Your part spreads water ahead of a solar cleaning robot's brush, 1,140 mm wide, and hangs inside the hood's front wall. 300 a year.

Datum: the wall's inner face, the robot's middle (y) and the glass (z).

- The wall spans z 92 to 131. Its screw holes for M4 are at z 117, y ±250, ±268 and ±507, and two at z 124, y ±22 also carry a sensor.
- A cable grommet, 15 across, sits in the wall at z 121, y -40.
- Water comes from above at y 0 through a G1/8 fitting, 13 across.
- At the wall's lower edge the bristles come within 30 mm of it.
- Nozzles: bought flat fans, 110 degrees, 1 mm bore, M6 thread 4.5 long, 10 mm long below it.

Pressure is up to 10 bar. Screws go in from outside; nobody can hold a nut behind the wall.

Pipe and mounting flange run the full length, so one 6063-T6 profile does both: a 14 x 17 body with a 6.8 bore, and a 5 mm fin that lies on the wall. It is sawn to 1,060, then drilled and tapped.

Seven nozzles point down, 165 apart. Their tips are 86 above the glass, where a 110 degree fan is 2 × 86 × tan 55° = 246 wide, so neighbours overlap and the outer ones reach past the brush. The bore has 36 mm² against 5.5 mm² of nozzles, which keeps the pressure even.

The bore is also the tap drill for M8, so plugs close both ends. The G1/8 inlet leaves 2.1 mm of wall at its sides, ample for 1 MPa.

The fin is tapped M4 for the wall's screws, so no nuts are needed. Two 18 mm gaps in it clear the fitting and the grommet. The body ends 14 mm from the wall, less than half the way to the bristles.

The model, in CadQuery:

```python
"""Spray bar. Along Z, which runs toward the brief's -y, and upright along Y.

The origin is the robot's middle on the bore's axis, 7 from the wall and 104.5 above the glass.
"""

import cadquery as cq

SIDES = (-1, 1)  # left, right
G18_D = 9.73
CONDUIT_Y = -40
SPRAY_L, SPRAY_W, SPRAY_Z, SPRAY_BORE, FIN_T, FIN_TOP = 1060, 14, (96, 113), 6.8, 5, 128
BORE_Z = sum(SPRAY_Z) / 2
INLET_GAP = 18
SPRAY_SCREW_Z, SPRAY_SCREW_Y = 117, [s * y for s in SIDES for y in (250, 268, 507)]
NOZZLE_Y = [165 * k for k in range(-3, 4)]
SENSOR_Z = 124
SENSOR_EARS = 22

FIN_SCREWS = [(y, SPRAY_SCREW_Z) for y in SPRAY_SCREW_Y] + [(s * SENSOR_EARS, SENSOR_Z) for s in SIDES]


def spray_profile():
    """About the bore; the fin lies on the hood's front wall."""
    x, (low, high) = SPRAY_W / 2, (z - BORE_Z for z in SPRAY_Z)
    top = FIN_TOP - BORE_Z
    inner_corner = cq.Vector(FIN_T - x, high, 0)
    return (
        cq.Workplane("XY")
        .polyline([(-x, low), (x, low), (x, high), (FIN_T - x, high), (FIN_T - x, top), (-x, top)])
        .close()
        .extrude(SPRAY_L / 2, both=True)
        .edges("|Z")
        .filter(lambda e: (e.Center() - inner_corner).Length > 1)
        .fillet(1)
        .faces(">Z")
        .workplane(origin=(0, 0, 0))
        .hole(SPRAY_BORE)
    )


PLUG_THREAD, FIN_GAPS = 12, (0, -CONDUIT_Y)  # the fin leaves room for the water fitting and the front grommet

gaps = (
    cq.Workplane("XZ", origin=(0, SPRAY_Z[1] - BORE_Z, 0))
    .pushPoints([(0, z) for z in FIN_GAPS])
    .rect(2 * SPRAY_W, INLET_GAP)
    .extrude(-FIN_TOP)
)
inlet = cq.Workplane("XZ").circle(G18_D / 2).extrude(-FIN_TOP)  # G1/8 inlet
nozzles = cq.Workplane("XZ").pushPoints([(0, y) for y in NOZZLE_Y]).circle(6 / 2).extrude(SPRAY_W)  # M6 nozzles
screws = (
    cq.Workplane("YZ", origin=(-SPRAY_W / 2, 0, 0))
    .pushPoints([(z - BORE_Z, y) for y, z in FIN_SCREWS])
    .circle(4 / 2)
    .extrude(FIN_T)
)  # M4

result = spray_profile().cut(gaps).cut(inlet).cut(nozzles).cut(screws)
for k in SIDES:
    plug = cq.Workplane("XY", origin=(0, 0, k * SPRAY_L / 2)).circle(8 / 2).extrude(-k * PLUG_THREAD)
    result = result.cut(plug)  # M8 plugs
```
